Datum: middle of the chassis, x across, front at −y, z up from the floor.

- Closes the front half of a mobile robot's lower body and carries its front bumper.
- Hangs from the underside of a deck at z = 259. The deck measures 468 × 670 mm, with 49 mm corner radii.
- The bumper bar lies against its front at y = −328, from z = 139 to 151, with M6 threads at x = 0 and ±130, z = 145.
- Stays behind it at x = ±86 lead a 1.1 kN push from the bumper to the deck.
- Two 152 mm wheels have their axles at y = −228, z = 76. Their hubs reach x = ±194, they rise 19 mm, and they come off sideways.
- Side skirts begin at y = −127.
- Splashing water, dust and scrapes; 100 a year.

The apron must wrap two wheels, let them out sideways and take knocks. One strip of 3 mm S235, laser-cut, bent and powder-coated, does this without a seam at the corners.

The corners are cut at 45° by 53 mm. A square corner would stand 12 mm outside the deck's rounded one. The bends have inside radii of 30 and 24 mm.

The lower edge lies at z = 134 across the front, just below the bumper bar, and climbs round each corner to 198. A wheel at the top of its travel reaches 171, so 27 mm stay free and the wheel can be drawn straight out. The sides stand 33 mm clear of the hubs and end at y = −129, 2 mm short of the skirts. A short leg at the end of each arch reaches down to z = 189.

Three 6.6 mm holes take the bumper's screws. The outer edges are broken by 0.3 mm, except the top one, which is welded to the deck.

The model, in CadQuery:

```python
"""Front apron."""

import math
import cadquery as cq


def tan(a):
    return math.tan(math.radians(a))


CLEAR = {3: 3.4, 4: 4.5, 5: 5.5, 6: 6.6, 8: 9, 10: 10.5}  # clearance holes
EDGE_BREAK = 0.3  # on the open edges, brushed by hand: the sheet is too large to tumble
DECK_Z = 259
BODY_X, BODY_Y, BODY_CUT, APRON_T, APRON_RADII = 230, 328, 53, 3, (30, 24)
APRON_FOOT_Z, ARCH_Z = 134, 198
APRON_RISE = (134, 142, 151, 161, 171, 180, 187, 193, 196, 198)  # lower edge at even steps round the corner
APRON_END_Y, LEG_W, LEG_Z, ARCH_R = 129, 4, 189, 8
BUMPER_Z = 145
BUMPER_SCREW_X = (-130, 0, 130)


def sheet_line(depth):
    """Half of the apron seen from above, as an open line at a depth below the outer side of the sheet."""
    x, y, cut = BODY_X - depth, BODY_Y - depth, BODY_CUT - depth * (1 - tan(22.5))
    a, b = [(r + APRON_T - depth) * tan(22.5) for r in APRON_RADII]  # tangent lengths of the two bends
    d = math.sqrt(0.5)
    return (
        cq.Workplane("XY", origin=(0, 0, APRON_FOOT_Z))
        .moveTo(0, -y)
        .lineTo(x - cut - a, -y)
        .tangentArcPoint((x - cut + a * d, -y + a * d), relative=False)
        .lineTo(x - b * d, cut - y - b * d)
        .tangentArcPoint((x, cut - y + b), relative=False)
        .lineTo(x, -APRON_END_Y)
    )


def filled(depth):
    return sheet_line(depth).lineTo(0, -APRON_END_Y).close().extrude(DECK_Z - APRON_FOOT_Z)


def cut_edges(part, t):
    """The edges between the two sides of a sheet and its cut outline."""
    cuts, rims = [], []
    for f in part.faces().vals():
        if 2 * f.Area() < t * sum(e.Length() for e in f.Edges()):
            cuts.append(f)
        else:
            rims += f.outerWire().Edges()
    return [e for f in cuts for e in f.Edges() if any(e.isSame(rim) for rim in rims)]


def apron_body():
    """The black lower body of the front half: end wall, two cut corners and two wheel arches, from one sheet."""
    path = sheet_line(APRON_T / 2).wire().val()
    runs = [e.Length() for e in path.Edges()]
    body = filled(0).cut(filled(APRON_T))

    # rising lower edge round the corner
    up = cq.Vector(0, 0, 1)
    gates = []
    for k, z in enumerate(APRON_RISE):
        u = (runs[0] + sum(runs[1:4]) * k / (len(APRON_RISE) - 1)) / sum(runs)
        at, across = path.positionAt(u), path.tangentAt(u).cross(up)
        corners = [(-4, -5), (4, -5), (4, z - APRON_FOOT_Z), (-4, z - APRON_FOOT_Z)]
        gates.append(cq.Wire.makePolygon([at + across * s + up * h for s, h in corners], close=True))
    body = body.cut(cq.Workplane(obj=cq.Solid.makeLoft(gates)))

    # wheel arch
    start, leg = -APRON_END_Y - runs[4] - 0.5, -APRON_END_Y - LEG_W
    arch = (
        cq.Workplane("YZ", origin=(BODY_X - APRON_T / 2, 0, 0))
        .moveTo(start, 0)
        .lineTo(0, 0)
        .lineTo(0, LEG_Z)
        .lineTo(leg, LEG_Z)
        .lineTo(leg, ARCH_Z - ARCH_R)
        .tangentArcPoint((leg - ARCH_R, ARCH_Z), relative=False)
        .lineTo(start, ARCH_Z)
        .close()
        .extrude(2 * APRON_T, both=True)
    )
    body = body.cut(arch).mirror("YZ", union=True)

    # bumper screws
    screws = (
        cq.Workplane("XZ", origin=(0, -BODY_Y, 0))
        .pushPoints([(u, BUMPER_Z) for u in BUMPER_SCREW_X])
        .circle(CLEAR[6] / 2)
        .extrude(-APRON_T)
    )
    return body.cut(screws)


sheet = apron_body()

open_edges = [e for e in cut_edges(sheet, APRON_T) if e.Center().z < DECK_Z - 1]
result = sheet.newObject(open_edges).chamfer(EDGE_BREAK)
```
